- One of two long beams in the base of a sideboard. The cabinet's bottom rests on it, 182 mm above the floor.
- Datum: mid-length, top face.
- Legs: 30 mm thick, one at each end. Their inner edges start 542 mm from the datum at the top and lean outward by 17 degrees.
- Three cross members, 30 mm wide, meet its inner face at the middle and 520 mm either side.
- Loads: 350 N down at 254 mm either side of the middle. Each leg joint also takes up to 60 Nm, from the splay and a shove together.
- Keep 120 mm clear above the floor for a cleaning robot.
- Visible at the front, beside walnut furniture. 600 a year.

Solid walnut, 42 mm high and 24 mm thick, leaves 140 mm below. The load makes 350 N × 0.288 m = 101 Nm, and the leg joints can add their 60 Nm. At the dowel holes in the middle the 161 Nm is 29 MPa, where walnut bears about 100 along the grain.

The ends matter more. Each shoulder is cut at 17 degrees to follow the leg, but the tenon runs level, along the grain, 10 mm thick, 28 long and 36 high. A round relief at the lower corner lets the shoulder seat. It cuts the tenon to 32 mm high, and there 60 Nm gives 35 MPa against 100. A tenon square to the shoulder would be too near breaking: the relief would leave it about 31 mm high, where 60 Nm gives 38 MPa, and with the grain 17 degrees off the tenon walnut bears only about 40 MPa. The leg's designer is asked to run the mortise level too, 29 mm deep along the tenon, with its floor 36 mm below the leg's top.

For the cross members, pairs of 8 mm dowel holes are bored 16 mm deep in the inner face, so none shows at the front. The rail is sawn from planed board, and its tenons are routed from both faces.

The part in OpenSCAD (millimetres):

```openscad
// Rail.

$fn = 96;

DOWEL_D = 8;
SPLAY = 17;
RAIL_H = 42;
LEG_X = 542; // inner top corner
RAIL_T = 24;
TENON_T = 10;
TENON_L = 28;
TENON_H = 36;
TENON_RELIEF = 4;
TENON_ROOT = 1; // overlap into the rail
CROSS_X = [-520, 0, 520];
BASE_DOWEL_IN = 16;
BASE_DOWEL_PITCH = 22;
SLANT = tan(SPLAY);
BASE_DOWEL_Z = [for (s = [-1, 1]) (s * BASE_DOWEL_PITCH - RAIL_H) / 2];
eps = 0.01;

foot_x = LEG_X + RAIL_H * SLANT;
tenon_x = LEG_X + TENON_H * SLANT; // the shoulder at the tenon's lower edge

module rail() {
    linear_extrude(RAIL_T, center = true)
        polygon([[-LEG_X, 0], [-foot_x, -RAIL_H], [foot_x, -RAIL_H], [LEG_X, 0]]);
}

// level, along the grain
module tenon() {
    linear_extrude(TENON_T, center = true)
        difference() {
            polygon([
                [LEG_X - TENON_ROOT, 0],
                [tenon_x - TENON_ROOT, -TENON_H],
                [tenon_x + TENON_L, -TENON_H],
                [LEG_X + TENON_L, 0]
            ]);
            // lets the shoulder seat
            translate([tenon_x + TENON_RELIEF, -TENON_H])
                circle(r = TENON_RELIEF);
        }
}

difference() {
    union() {
        rail();
        tenon();
        mirror([1, 0, 0]) tenon();
    }
    for (x = CROSS_X, z = BASE_DOWEL_Z)
        translate([x, z, RAIL_T / 2 - BASE_DOWEL_IN])
            cylinder(d = DOWEL_D, h = BASE_DOWEL_IN + eps);
}
```
